A picking tool has to go on a robot's standard flange, and its flat arm would cover the flange's screws. Design the piece between them.

Robot side, face at z = 0: 63 mm across, with a recess 31.5 mm wide and 6 mm deep. Four M6 threads, 9.5 mm deep, lie on a 50 mm circle at 0°, 90° and so on; a 6 mm pin hole, 7 mm deep, is on the same circle at 225°.

Tool side: an aluminium bar 46 mm wide and 6 mm thick that lies flat across the middle. It has clearance holes for M4 × 12 screws at x ±11, y ±11, and holes for 3 mm dowels, 3.9 mm deep, at x 0, y ±11.

The tool beyond weighs 0.6 kg. If it gets caught, the robot can twist with 19 N m. The tool must go back to the same place after it has been off. One per robot, 1,000 a year.

A disc does this: 63 mm across like the flange and 11 mm thick, turned from 6061-T6, with all holes drilled from one side, then anodised.

The M6 heads must lie below the bar, so their pockets are 6.5 mm deep for 6 mm heads. That leaves 4.5 mm under each head, and an M6 × 12 then reaches 7.5 mm into the flange.

A spigot 31.47 mm across and 4 mm long centres the disc in the recess, and a 6 mm dowel pressed through it sets the angle. On the tool side two 3 mm dowels, pressed in 4.5 mm deep, bring the bar back to its place.

Four M4 threads, 7.5 mm deep, hold the bar. At 3.5 N m each screw clamps about 4.4 kN, so friction carries 4 × 4,375 × 0.15 × 0.0156 = 41 N m, twice the 19 N m of a caught tool.

The part in FreeCAD (millimetres):

```python
"""Tool adapter."""

import math
import FreeCAD as App
import Part
from FreeCAD import Vector

PIN, PIN_SEAT, PIN_FIT = (3, 8), 4.5, 0.02  # dowels between disc and bar: size, depth pressed in, holes under and over size
PLAY = 0.03
LEAD = 0.5
ISO_PILOT = 63
ISO_RECESS = 31.5
ISO_PCD = 50
ISO_PIN = 6
ADAPTER_THICK, ADAPTER_SPIGOT = 11, 4
TOOL_ARM_SCREWS = 22
Z = Vector(0, 0, 1)
PITCH = {2: 0.4, 2.5: 0.45, 3: 0.5, 4: 0.7, 5: 0.8, 6: 1, 12: 1, 20: 1}
CLEAR = {2: 2.4, 2.5: 2.9, 3: 3.4, 4: 4.5, 5: 5.5, 6: 6.6}
SINK_D = {3: 6, 4: 8, 5: 9.5, 6: 11}


def polar(r, angle):
    return r * math.cos(math.radians(angle)), r * math.sin(math.radians(angle))


def circle(pcd, count, z, start=0.5):
    """Spots on a bolt circle; start is in pitches."""
    return [Vector(*polar(pcd / 2, (k + start) * 360 / count), z) for k in range(count)]


def corners(a, b):
    return [(i * a / 2, j * b / 2) for i in (1, -1) for j in (1, -1)]


def bore(piece, d, depth, spots):
    """Cuts holes down from the spots."""
    for spot in spots:
        piece = piece.cut(Part.makeCylinder(d / 2, depth, spot, Vector(0, 0, -1)))
    return piece


def counterbored(piece, m, depth, sink, spots):
    piece = bore(piece, CLEAR[m], depth, spots)
    return bore(piece, SINK_D[m], sink, spots)


def tapped(piece, m, depth, spots):
    piece = bore(piece, m, depth, spots)
    return bore(piece, m - PITCH[m], depth + 2 * PITCH[m], spots)


def pin_holes(piece, spots):
    """A dowel is pressed to the floor of one piece, and slides into the other."""
    piece = bore(piece, PIN[0] - PIN_FIT, PIN_SEAT, spots)
    return bore(piece, PIN[0] - 0.2, PIN_SEAT + 0.6, spots)


def turned(outline):
    """Revolves the (radius, z) corners about Z."""
    points = [Vector(r, 0, z) for r, z in outline]
    face = Part.Face(Part.makePolygon(points + points[:1]))
    return face.revolve(Vector(0, 0, 0), Z, 360)


ADAPTER_PINS = circle(TOOL_ARM_SCREWS, 2, ADAPTER_THICK)


def arm_spots(z):
    return [Vector(x, y, z) for x, y in corners(TOOL_ARM_SCREWS, TOOL_ARM_SCREWS)]


def make_tool_adapter():
    """Mates with ISO 9409-1-50-4-M6."""
    spigot = (ISO_RECESS - PLAY) / 2
    rim = ISO_PILOT / 2
    piece = turned([
        (0, -ADAPTER_SPIGOT),
        (spigot - LEAD, -ADAPTER_SPIGOT),
        (spigot, -ADAPTER_SPIGOT + LEAD),
        (spigot, 0),
        (rim - LEAD, 0),
        (rim, LEAD),
        (rim, ADAPTER_THICK - 0.3),
        (rim - 0.3, ADAPTER_THICK),
        (0, ADAPTER_THICK),
    ])
    piece = counterbored(piece, 6, ADAPTER_THICK, 6.5, circle(ISO_PCD, 4, ADAPTER_THICK, 0))
    piece = bore(piece, ISO_PIN - 0.02, ADAPTER_THICK, circle(ISO_PCD, 1, ADAPTER_THICK, 5 / 8))
    piece = tapped(piece, 4, 7.5, arm_spots(ADAPTER_THICK))
    return pin_holes(piece, ADAPTER_PINS)


result = make_tool_adapter()
Part.show(result)
```
